A small gear train turns the left side brush of a robot vacuum cleaner. This part holds the gears and guides the brush's spindle. Datum: the motor's axis at the chassis floor; x toward the spindle, y to its left seen from above, z up.

- Steel gear pins, 2 mm, at x 14 and 33.2; spindle at x 50. Their gears are 22.7, 32 and 25 mm in diameter, and run between z 2.6 and 12.3.
- The cover lies at z 12.4, is 2.5 mm thick and carries the motor. It has 2.1 mm holes over the pins and at (−11, 0) and (19.5, 14.2).
- The chassis has 2.3 mm holes at (4, ±17.5) and (42, 20.5), and a 12.4 mm opening round the spindle.
- The spindle is 8 mm in diameter, tapers 0.55 degrees and reaches z −11.8. The brush works at z −19.5.
- Peak torque is 0.15 N m at the spindle.
- Dust and hair outside, grease inside; 60,000 a year.

Gear centres must stay true under load, so the case is moulded in stiff PA6-GF30. One open tray, 12.4 mm high with 2 mm walls, follows the three gears closely and leaves at least 0.4 mm round them.

The pins press into 1.98 mm seats in low bosses; the cover holds their other ends. Two moulded 2 mm dowels place the cover, so both ends of each pin line up. Three tubes in the walls let screws pass through cover and case into the chassis.

The spindle runs directly in the case. A 12 mm boss goes down through the chassis opening to z −11.5 and gives a plain bore 13.5 mm long. The brush works 8 mm below it, so the lower end carries (8 + 13.5) / 13.5 = 1.6 times any side push. The bore starts at 8.2 mm and tapers like the spindle, which keeps 0.2 mm of play along its length.

The part in build123d (millimetres):

```python
"""Left side case."""

import math
from functools import cache
from build123d import *

WALL = 2.0
DRAFT = 1.0
RIB_DRAFT = 0.55
COVE = WALL / 2
ADD = Mode.ADD
CUT = Mode.SUBTRACT
CLEAR = 3.2
FLOOR_Z = 25.5
STUB_Z = 15
STAGE_1 = (0.5, 12, 44)
STAGE_2 = (0.6, 12, 52)
SIDE_STAGE = (0.8, 12, 30)
CASE_H = 12.4
COVER_T = 2.5
PIN_D = 2
PIN_GRIP = 0.02
SHAFT_D = 8
LOW_GEAR = (2.6, 7.4)
LOW_WHEEL = (LOW_GEAR[0] + 0.4, LOW_GEAR[1] - 0.8)
PIN_SEAT = (0.8, LOW_WHEEL[0] - 0.1)
LEAD_IN = 0.5


def centres(stage):
    return stage[0] * (stage[1] + stage[2]) / 2


def polar(r, angle, x=0, y=0):
    return x + r * math.cos(math.radians(angle)), y + r * math.sin(math.radians(angle))


PIN_1 = centres(STAGE_1)
PIN_2 = PIN_1 + centres(STAGE_2)
SIDE_L = PIN_2 + centres(SIDE_STAGE)
SIDE_SHAPE, SIDE_SCREWS, SIDE_DOWELS = [(0, 14.5), (PIN_2, 19.2), (SIDE_L, 15.2)], [(4, 17.5), (4, -17.5), (42, 20.5)], [(-11, 0), (19.5, 14.2)]


def discs(d, *places):
    with BuildSketch() as s, Locations(*(places or [(0, 0)])):
        Circle(d / 2)
    return s.sketch


def belt(circles, grow=0):
    """The outline round circles (x, radius) that lie in a row."""
    row = [(x, r + grow) for x, r in circles]
    slants = [math.degrees(math.acos((a[1] - b[1]) / (b[0] - a[0]))) for a, b in zip(row, row[1:])]
    with BuildSketch() as s:
        with BuildLine():
            CenterArc((row[0][0], 0), row[0][1], slants[0], 360 - 2 * slants[0])
            CenterArc((row[-1][0], 0), row[-1][1], -slants[-1], 2 * slants[-1])
            for way in (1, -1):
                for a, b, slant in zip(row, row[1:], slants):
                    Line(polar(a[1], way * slant, a[0]), polar(b[1], way * slant, b[0]))
                for (x, r), before, after in zip(row[1:], slants, slants[1:]):
                    CenterArc((x, 0), r, way * after, way * (before - after))
        make_face()
    return s.sketch


def prism(sketch, z0, z1, draft=0.0, plane=Plane.XY):
    """The sketch drawn from z0 to z1; with draft it narrows toward z1."""
    solids = []
    for face in (f for s in (sketch if isinstance(sketch, list) else [sketch]) for f in s.faces()):
        solid = Solid.extrude(Pos(Z=z0) * face, (0, 0, z1 - z0))
        if draft:
            flanks = [f for f in solid.faces() if abs(f.normal_at().Z) < 0.5]
            solid = solid.draft(flanks, Plane((0, 0, z0), z_dir=(0, 0, 1 if z1 > z0 else -1)), draft)
        solids.append(plane.location * solid)
    return solids


def rise(sketch, z0, z1, draft=0.0, mode=ADD, plane=Plane.XY):
    add(prism(sketch, z0, z1, draft, plane), mode=mode)


def sink(sketch, z0, z1, draft=0.0, plane=Plane.XY):
    rise(sketch, z0, z1, draft, CUT, plane)


def rounded(sketch, mouth, end, draft, r):
    """The sketch drawn from mouth to end, with the edges at that end rounded: a pocket's tool, or the outside of a cup."""
    return [solid.fillet(r, solid.edges().group_by(Axis.Z)[-1 if end > mouth else 0]) for solid in prism(sketch, mouth, end, draft)]


def lead_in(d, places, z, way, size=LEAD_IN):
    """Chamfers the mouths of holes that run from z along way."""
    sink(discs(d + 2 * size, *places), z, z + way * size, 45)


def case_shell(shape, screws, boss, hole, pins, dowels):
    seats = [(x, 0) for x in pins]
    rise(belt(shape), 0, CASE_H, 0.7)
    add(rounded(belt(shape, -WALL), CASE_H, WALL, 0.7, COVE), mode=CUT)
    rise([discs(boss, *screws), discs(4.4, *dowels)], 0, CASE_H, 0.7)
    sink(discs(hole, *screws), CASE_H, 0, 0.7)
    rise(discs(PIN_D, *dowels), CASE_H, CASE_H + COVER_T - 0.1)
    rise(discs(4.6, *seats), WALL, PIN_SEAT[1])
    sink(discs(PIN_D - PIN_GRIP, *seats), *PIN_SEAT)
    lead_in(PIN_D - PIN_GRIP, seats, PIN_SEAT[1], -1, 0.3)


@cache
def make_left_side_case():
    with BuildPart() as p:
        case_shell(SIDE_SHAPE, SIDE_SCREWS, 6.8, CLEAR + 0.2, (PIN_1, PIN_2), SIDE_DOWELS)
        rise(discs(12, (SIDE_L, 0)), 0, STUB_Z - 1 - FLOOR_Z, DRAFT)
        sink(discs(SHAFT_D + 0.2, (SIDE_L, 0)), WALL, STUB_Z - 1 - FLOOR_Z, RIB_DRAFT)
    return p.part


result = make_left_side_case()
```
